As a wall of a robot's drive unit, this plate must serve inside and outside, left and right alike; 200 are needed a year. In y rearward/z up from the axle, it takes a bearing housing (spigot 72, six M5 on an 84 circle), a top block (M8 at −22/72 and 14/72, 6 mm dowels at −33/63 and 25/63) and a pivot block at 192/63 (four M8, two 8 mm dowels, 36 circle). Its edges take a cover at z 90 (M3, y 145, 222) with a nose of radius 78 about −43/12, a tail wall at y 335 (M5, z −25, 40), a belly sheet at z −43 (M4, y 185, 255, 320) and a floor (M5, −40, 30, 98 along a line 89.5 below the axle, falling 3° rearward), under up to 6.3 kN at the bearing and 810 N m at the pivot block.

One plate for all four places means one drawing and one jig. Every hole in its face goes straight through, and every edge thread lies in mid-thickness, so the plate can be turned over.

The edge threads set the thickness: 10 mm leaves 2.5 on either side of an M5. The bearing is no trouble: its housing's spigot reaches 9 mm into the bore, which makes 6,300 / (72 x 9) = 9.7 MPa in its seat. How the plate bears the pivot block's 810 N m is to be tested.

The outline is laser-cut from 6061, with the nose, floor line and belly that the covers need, and it steps down to z 56 behind y 243. Two 5.5 mm holes stand by that step.

A laser edge is too rough for a bearing seat. The 72 bore is therefore machined, and the dowel holes are reamed in the same set-up. The dowels then bring the seats of two plates into line.

The model, in CadQuery:

```python
"""Side plate. All four are alike; the middle of the plate is at x = 0."""

from math import cos, radians, sin, tan
import cadquery as cq

WHEEL_D = 300
CHASSIS_PITCH = 3                # degrees by which the floor line falls rearward
SHAFT_Y, SHAFT_Z = 192, 63       # middle of the pivot block, from the axle
PITCH = {3: 0.5, 4: 0.7, 5: 0.8, 6: 1, 8: 1.25, 10: 1.5, 12: 1.75, 16: 2}
CLEARANCE = {3: 3.4, 4: 4.5, 5: 5.5, 6: 6.6, 8: 9}
DRILL_POINT = 140
HOUSING_SPIGOT = 72
HOUSING_PCD = 84
POD_IN, POD_OUT = 42, 52                             # faces of a side plate
POD_TOP, POD_STEP, POD_REAR = 90, 243, 335
TAIL_TOP = 56
TAIL_BOTTOM = -43
NOSE_Y, NOSE_R, NOSE_WRAP, NOSE_FLAT = -43, 78, 150, 4
COVER_T = 2
COVER_BEND = 3
COVER_SCREWS_Y = (145, 222)
BELLY_SCREWS_Y = (185, 255, 320)
TAIL_SCREWS_Z = (-25, 40)
TOP_BLOCK_SCREWS = [(-22, 72), (14, 72)]
STEP_HOLES = [(236, z) for z in (36, 72)]
TOP_BLOCK_DOWELS, SMALL_DOWEL = [(-33, 63), (25, 63)], (6, 16)
KNUCKLE_PCD = 36
DOWEL_D = 8
YOKE_Z = 48.5
YOKE_T = 12
YOKE_REAR = 120
YOKE_SCREWS_Y = (-40, 30, 98)
YOKE_BOTTOM = YOKE_Z - WHEEL_D / 2
POD_BOTTOM = YOKE_BOTTOM + YOKE_T


def turned(y, z, angle):
    """The point (y, z) of the plate, turned about the axle."""
    a = radians(angle)
    return cq.Vector(y * cos(a) - z * sin(a), y * sin(a) + z * cos(a))


def on_keel(y, z):
    """From the floor's frame, turned about the axle, to the plate's."""
    return turned(y, z, -CHASSIS_PITCH)


def on_nose(angle):
    return NOSE_AT + turned(0, NOSE_R, angle)


NOSE_AT = cq.Vector(NOSE_Y, POD_TOP - NOSE_R)
CHIN = NOSE_AT + turned(-NOSE_FLAT, NOSE_R, NOSE_WRAP)
THROAT_R = COVER_BEND + COVER_T
bend = CHIN + turned(0, THROAT_R, NOSE_WRAP)
THROAT_AT = turned(bend.x, bend.y, CHASSIS_PITCH)
APRON_Y = THROAT_AT.x + THROAT_R
HEEL = on_keel(YOKE_REAR, POD_BOTTOM)


def tip(d):
    return d / 2 / tan(radians(DRILL_POINT / 2))


def tap(body, plane, along, m, depth):
    """A blind thread, drilled three pitches deeper."""
    pitch = PITCH[m]
    core, floor = round(m - pitch, 1), depth + 3 * pitch
    tool = (
        cq.Workplane("XZ")
        .polyline([
            (0, 0), (m / 2, 0), (m / 2, -depth), (core / 2, -depth),
            (core / 2, -floor), (0, -floor - tip(core)),
        ])
        .close()
        .revolve(360, (0, 0, 0), (0, 1, 0))
        .val()
    )
    holes = (
        cq.Workplane(plane)
        .pushPoints([(u, 0) for u in along])
        .eachpoint(lambda loc: tool.moved(loc), useLocalCoordinates=True)
    )
    return body.cut(holes)


BELLY_KNEE = HEEL.x + TAIL_BOTTOM - HEEL.y

t, r = POD_OUT - POD_IN, THROAT_R
throat, toe = on_keel(APRON_Y, THROAT_AT.y), on_keel(APRON_Y, POD_BOTTOM)
part = (
    cq.Workplane("YZ")
    .moveTo(NOSE_Y, POD_TOP)
    .threePointArc(on_nose(90), on_nose(NOSE_WRAP))
    .lineTo(CHIN.x, CHIN.y)
    .tangentArcPoint(throat, relative=False)
    .lineTo(toe.x, toe.y)
    .lineTo(HEEL.x, HEEL.y)
    .lineTo(BELLY_KNEE, TAIL_BOTTOM)
    .lineTo(POD_REAR, TAIL_BOTTOM)
    .lineTo(POD_REAR, TAIL_TOP)
    .lineTo(POD_STEP, TAIL_TOP)
    .lineTo(POD_STEP, POD_TOP)
    .close()
    .moveTo(0, 0)
    .circle(HOUSING_SPIGOT / 2)
    .extrude(t / 2, both=True)
)
for corner in ((BELLY_KNEE, TAIL_BOTTOM), (POD_STEP, TAIL_TOP)):
    part = part.edges(cq.selectors.NearestToPointSelector((0, *corner))).fillet(r)

part = (
    part.faces(">X").workplane(origin=(0, 0, 0))
    .polarArray(HOUSING_PCD / 2, 0, 360, 6).hole(5)
    .pushPoints(TOP_BLOCK_SCREWS).hole(CLEARANCE[8])
    .pushPoints(TOP_BLOCK_DOWELS).hole(SMALL_DOWEL[0] + 0.03)
    .pushPoints(STEP_HOLES).hole(CLEARANCE[5])
    .center(SHAFT_Y, SHAFT_Z)
    .polarArray(KNUCKLE_PCD / 2, 45, 360, 4).hole(CLEARANCE[8])
    .polarArray(KNUCKLE_PCD / 2, 0, 360, 2).hole(DOWEL_D + 0.03)
)

floor_at, rearward, down = (
    cq.Vector(0, v.x, v.y) for v in (on_keel(0, POD_BOTTOM), on_keel(1, 0), on_keel(0, -1))
)
part = tap(part, cq.Plane((0, 0, POD_TOP), (0, 1, 0), (0, 0, 1)), COVER_SCREWS_Y, 3, 8)
part = tap(part, cq.Plane(floor_at, rearward, down), YOKE_SCREWS_Y, 5, 13)
part = tap(part, cq.Plane((0, 0, TAIL_BOTTOM), (0, 1, 0), (0, 0, -1)), BELLY_SCREWS_Y, 4, 9)
part = tap(part, cq.Plane((0, POD_REAR, 0), (0, 0, 1), (0, 1, 0)), TAIL_SCREWS_Z, 5, 14)

result = part
```
